- Driven gear in the middle stage of an enclosed gearbox.
- Datum: the wheel's axis and the middle of its face.
- Driving pinion: 17 teeth, module 4, shifted outwards by 0.3 module, right-hand helix of 12.84°, 66 mm wide, 160 mm away. The wheel needs 61 teeth.
- Seat on its shaft: 70.09 mm, with a 77 mm shoulder at +30 mm and a spacer at −30 mm. A 20 mm wide key stands 4.5 mm out.
- A neighbouring shaft's surface passes 133 mm from the axis.
- Torque: 2,700 Nm, either way; 21.5 kN at the teeth.
- Fitters must be able to sling the wheel and pull it off.
- 300 a year, running in oil.

The neighbouring shaft limits the diameter. At 160 mm the pinion's outward shift also calls for an equal inward one here, so I shift the teeth inwards by 0.3 module, which brings the tips to a radius of 127.9 mm and leaves 5 mm of running room.

The wheel is a plain 60 mm disc that fills the space between shoulder and spacer. A thinner web would save weight but add turning. It weighs about 20 kg, so two 25 mm through holes take a sling or a puller.

The 70 mm bore is pressed onto its seat with 0.09 mm of interference. That gives about 120 N/mm² and holds roughly 5,500 Nm at a friction of 0.12, twice the torque; the key backs it up.

I turn and hob it from 20MnCr5, case-harden it, then have the bore and flanks ground. Chamfers at the bore help it onto the shaft.

The model, in CadQuery:

```python
"""Intermediate wheel."""

import math
import cadquery as cq

FIRST_X = 132
SECOND_X = FIRST_X + 160
OUTPUT_X = SECOND_X + 200
PRESSURE_ANGLE, SHIFT = 20, 0.3  # pinions are shifted out and wheels in
GROUND_BACKLASH = 0.22
PINION, WHEEL = 17, 61  # teeth of both helical stages
SECOND_MODULE = 4
SECOND_FACE = 60
FINAL_MODULE = 5
SECOND_HAND = 1
LIFT_HOLE = 25
SECOND_LIFT_R = 78
HELIX = math.degrees(math.acos((PINION + WHEEL) * FINAL_MODULE / 2 / (OUTPUT_X - SECOND_X)))
SECOND_SEAT = 70
KEY_WIDTH, KEY_HUB = 20, 4.9
KEY_CORNER = 0.5


def tooth_gap(radius, width, depth, height, corner, pressure=PRESSURE_ANGLE, helix=0):
    """(radius, angle) along one side of the gap that a rack's tooth generates, from the root up. The tooth is `width`
    wide at the pitch line, reaches `depth` below it and `height` above it, and has its tip rounded by `corner`."""
    alpha, stretch = math.radians(pressure), 1 / math.cos(math.radians(helix))
    u, v = width / 2 + (corner - depth) * math.tan(alpha) - corner / math.cos(alpha), corner - depth
    rack = [(u + corner * math.cos(a), v - corner * math.sin(a), a) for a in (alpha + (math.pi / 2 - alpha) * f for f in (1, 0.5, 0.25, 0.1))]
    low = v - corner * math.sin(alpha)
    rack += [(width / 2 + h * math.tan(alpha), h, alpha) for h in (low + (height - low) * k / 7 for k in range(8))]
    side = []
    for across, h, normal in rack:
        contact = -h / math.tan(normal) / stretch  # where the normal passes through the pitch point
        side.append((math.hypot(contact, radius + h), math.atan2(contact, radius + h) + (across * stretch - contact) / radius))
    return side


def pitch_radius(module, teeth):
    return module * teeth / 2 / math.cos(math.radians(HELIX))


def tip_radius(module, teeth):
    return pitch_radius(module, teeth) + module * (1 + (SHIFT if teeth == PINION else -SHIFT))


def helical_gaps(module, teeth, hand, middle, width):
    """The gaps of a helical gear about z, one of them on +x at `middle`; hand 1 is right."""
    shift, radius = SHIFT if teeth == PINION else -SHIFT, pitch_radius(module, teeth)
    gap = module * (math.pi / 2 - 2 * shift * math.tan(math.radians(PRESSURE_ANGLE))) + GROUND_BACKLASH
    side = tooth_gap(radius, gap, module * (1.25 - shift), module * (1.3 + shift), 0.3 * module, helix=HELIX)
    twist = hand * (width + 2) * math.tan(math.radians(HELIX)) / radius
    left = [(r * math.cos(-a - twist / 2), r * math.sin(-a - twist / 2)) for r, a in side]
    right = [(r * math.cos(a - twist / 2), r * math.sin(a - twist / 2)) for r, a in side]
    one = (
        cq.Workplane("XY", origin=(0, 0, middle - width / 2 - 1))
        .moveTo(*left[0])
        .spline(left[1:], includeCurrent=True)
        .lineTo(*right[-1])
        .spline(right[-2::-1], includeCurrent=True)
        .close()
        .twistExtrude(width + 2, math.degrees(twist))
        .val()
    )
    return cq.Workplane("XY").polarArray(0, 0, 360, teeth).eachpoint(lambda loc: one.moved(loc))


blank = (
    cq.Workplane("XY")
    .cylinder(SECOND_FACE, tip_radius(SECOND_MODULE, WHEEL))
    .faces(">Z")
    .workplane(origin=(0, 0, 0))
    .hole(SECOND_SEAT)
    .edges("%CIRCLE")
    .chamfer(1.5)
    .pushPoints([(0, -SECOND_LIFT_R), (0, SECOND_LIFT_R)])
    .hole(LIFT_HOLE)
)

hub_keyway = (
    cq.Workplane("XY")
    .box(SECOND_SEAT / 2 + KEY_HUB, KEY_WIDTH, SECOND_FACE + 2, centered=(False, True, True))
    .edges("|Z and >X")
    .fillet(KEY_CORNER)
)

gaps = helical_gaps(SECOND_MODULE, WHEEL, -SECOND_HAND, 0, SECOND_FACE)

result = blank.cut(gaps).cut(hub_keyway)
```
